Close the right side of a sheet-steel hood on a robot's forearm against coolant splash. With distances ahead of the elbow axis and heights above the deck, the 1.5 mm roof's outer line runs through (317, 142), (317, 168), (25, 168), (−36, 105) and (−39, 79) mm, with 4.5 mm bend radii. The plate is welded against the roof's edge and stands on the deck, which ends 322 mm ahead. A fixing foot is welded to its inside at 298 mm.

Four lines leave the hood sideways: a 4.5 mm cable and a 4 mm hose at 60 mm, up to 55 high, and two 8 mm hoses at 230 and 250 mm, up to 48 high. The hood has to lift off with these still connected. Yearly number: 1,500.

With the roof giving the bends, this stays a flat laser-cut blank. I use 1.5 mm DC01 like the roof, so both edges melt alike in the weld, and paint follows afterwards.

The upper edge follows the roof's outer line exactly. The plate covers the end of the roof sheet, and the seam can be ground flush.

Two slots open downwards, so the hood lifts straight off over the connected lines. The first is 24 mm wide and 75 high, centred on the cable and small hose. The second is 44 wide and 63 high, and leaves 8 mm beside each of the two larger hoses. Their top corners have 12 mm radii, which makes the narrow slot's end a full half circle with no corner to chafe a cable. Between and beside the slots the plate stands on the deck, with 60 mm of edge at the front where the foot is welded.

The part in OpenSCAD (millimetres):

```openscad
// Hood right side. X runs ahead from the elbow axis and Y up from that axis, not from the deck: the deck's top is at Y = 361.04 (HOOD_FOOT).

$fn = 96;
eps = 0.01;

THIN = 1.52;
SHEET = 3.04;
DECK_TOP = 358;
DECK_FRONT = 322;
HOOD = [[316, 503], [316, 528], [25, 528], [-35, 466], [-38, 440]];  // bent sheet: its middle line
HOOD_R = 3;  // inner radius of its bends
HOOD_FOOT = DECK_TOP + SHEET;

function way(a, b) = (b - a) / norm(b - a);
function right(u) = [u.y, -u.x];

// The outer arc of a bend in the sheet, from its middle line.
function bend(before, at, after) =
    let (
        u = way(before, at),
        v = way(at, after),
        centre = at - (right(u) + right(v)) * (HOOD_R + THIN / 2) / (1 + u * v),
        start = atan2(-u.x, u.y),
        turn = acos(u * v),
        n = ceil(turn / 360 * $fn)
    )
    [for (i = [0:n]) centre + (HOOD_R + THIN) * [cos(start + turn * i / n), sin(start + turn * i / n)]];

// The right face of the bent sheet.
function face_line(line) =
    let (last = len(line) - 1)
    [
        line[0] + right(way(line[0], line[1])) * THIN / 2,
        for (k = [1:last - 1]) each bend(line[k - 1], line[k], line[k + 1]),
        line[last] + right(way(line[last - 1], line[last])) * THIN / 2
    ];

// A notch up from the foot, with its top corners rounded.
module notch(x0, x1, top, r) {
    hull() {
        for (x = [x0 + r, x1 - r])
            translate([x, top - r])
                circle(r);
        translate([x0, HOOD_FOOT - eps])
            square([x1 - x0, eps]);
    }
}

linear_extrude(THIN)
    difference() {
        polygon([
            each face_line(HOOD),
            [-44, 394],
            [10, HOOD_FOOT],
            [DECK_FRONT, HOOD_FOOT]
        ]);
        notch(48, 72, 436, 12);
        notch(218, 262, 424, 12);
    }
```
